Wanted: the large gear of a 2:1 stage that turns a welding carriage's drive axle at 6 rpm. The motor's pinion has 18 teeth, module 1, 20 degrees, and its axis lies 27 mm from the axle's.

Heights start at the top face of the axle's upper bearing, on which the gear rests. That bearing's inner ring is 15.1 mm outside; only the ring may be touched. The bearing lies 2 mm deep in a 20 mm hole of the housing. The pinion's teeth reach from 3 to 12.5 mm. A retaining ring on the axle sits at 12 mm. The motor's bracket reaches over the gear at 17 mm, and the housing's top plate lets the motor rise only 2 mm, too little to draw its pinion out of the 5 mm deep bearing below; for service the top plate comes off first, then the motor with its bracket.

The axle is 9.98 mm thick with a flat 3.98 mm from its centre, all along the gear's length. The gear passes 4.9 N m in both directions and lifts off upward by hand for service. Greased at assembly, 300 pieces a year.

A 27 mm centre distance with 18 teeth on the pinion fixes 36 teeth here, 38 mm over the tips. The blank is turned from C45 and the teeth are hobbed, with their flanks thinned a little for backlash.

The face is 8 mm wide, from 3.7 to 11.7 mm, inside the pinion's length. The tooth force is 4.9 / 0.018 = 272 N. By Lewis that gives 272 / (8 × 1 × 0.38) = 90 MPa at the root, which C45 stands without hardening.

Below the teeth a nose of 15 mm diameter and 3.7 mm length goes down the housing's hole to the inner ring and lifts the rim 1.7 mm clear of the housing. A 0.6 mm fillet joins nose and rim.

With a 4 mm nose the gear would fill the whole 12 mm between bearing and retaining ring. Only the ring's 0.1 mm of play in its groove is left then, so a gear or housing 0.2 mm over size keeps the ring out. The 3.7 mm nose leaves 0.3 mm under the ring, which with the ring's 0.1 mm gives 0.4 mm of end play. Lifted by all of that, the teeth reach up to 12.1 mm, still inside the pinion's length.

The bore is broached to a D with its flat 4 mm from the centre. It carries the torque both ways with no key or screw, so the gear lifts off by hand once the top plate, the motor with its bracket and the retaining ring are off.

The model, in CadQuery:

```python
"""Axle gear."""

import math
import cadquery as cq

MODULE, BACKLASH = 1, 0.08
NOSE_D = 15
AXLE_D = 10
GEAR_TEETH = 36
GEAR_W = 8
GEAR_NOSE = 3.7  # leaves 0.3 under the retaining ring, for end play
GEAR_FLAT = 4


def d_bore(d, flat, length):
    """A bore along z that fits a shaft with a flat on +x."""
    half = math.sqrt((d / 2) ** 2 - flat ** 2)
    return (
        cq.Workplane("XY")
        .moveTo(flat, half)
        .threePointArc((-d / 2, 0), (flat, -half))
        .close()
        .extrude(length)
    )


def gear_outline(teeth):
    """Involute teeth, 20 degrees, one of them on +x."""
    pitch, angle = MODULE * teeth / 2, math.radians(20)
    base, tip, root = pitch * math.cos(angle), pitch + MODULE, pitch - MODULE * 1.25

    def flank(r, side, turn):
        roll = math.acos(min(base / r, 1))
        half = (MODULE * math.pi / 2 - BACKLASH) / (2 * pitch) + math.tan(angle) - angle - math.tan(roll) + roll
        return r * math.cos(turn + side * half), r * math.sin(turn + side * half)

    middle, step = (base + tip) / 2, 2 * math.pi / teeth
    outline = cq.Workplane("XY").moveTo(*flank(root, -1, 0))
    for turn in [k * step for k in range(teeth)]:
        outline = (
            outline.lineTo(*flank(base, -1, turn))
            .threePointArc(flank(middle, -1, turn), flank(tip, -1, turn))
            .threePointArc(flank(tip, 0, turn), flank(tip, 1, turn))
            .threePointArc(flank(middle, 1, turn), flank(base, 1, turn))
            .lineTo(*flank(root, 1, turn))
            .threePointArc(flank(root, 0, turn + step / 2), flank(root, -1, turn + step))
        )
    return outline.close()


top = GEAR_NOSE + GEAR_W
nose_r, tip_r = NOSE_D / 2, MODULE * (GEAR_TEETH + 2) / 2
edge, fillet = 0.3, 0.6

# turned blank: chamfered corners, and a fillet where the nose meets the teeth
blank = (
    cq.Workplane("XZ")
    .moveTo(0, 0)
    .lineTo(nose_r - edge, 0)
    .lineTo(nose_r, edge)
    .lineTo(nose_r, GEAR_NOSE - fillet)
    .tangentArcPoint((nose_r + fillet, GEAR_NOSE), relative=False)
    .lineTo(tip_r - edge, GEAR_NOSE)
    .lineTo(tip_r, GEAR_NOSE + edge)
    .lineTo(tip_r, top - edge)
    .lineTo(tip_r - edge, top)
    .lineTo(0, top)
    .close()
    .revolve(360, (0, 0, 0), (0, 1, 0))
)

# lead-in for the axle
sink_r = (AXLE_D + 0.6) / 2
lead_in = cq.Workplane(obj=cq.Solid.makeCone(sink_r, 0, sink_r))

result = (
    blank.intersect(gear_outline(GEAR_TEETH).extrude(top))
    .cut(d_bore(AXLE_D, GEAR_FLAT, top))
    .cut(lead_in)
)
```
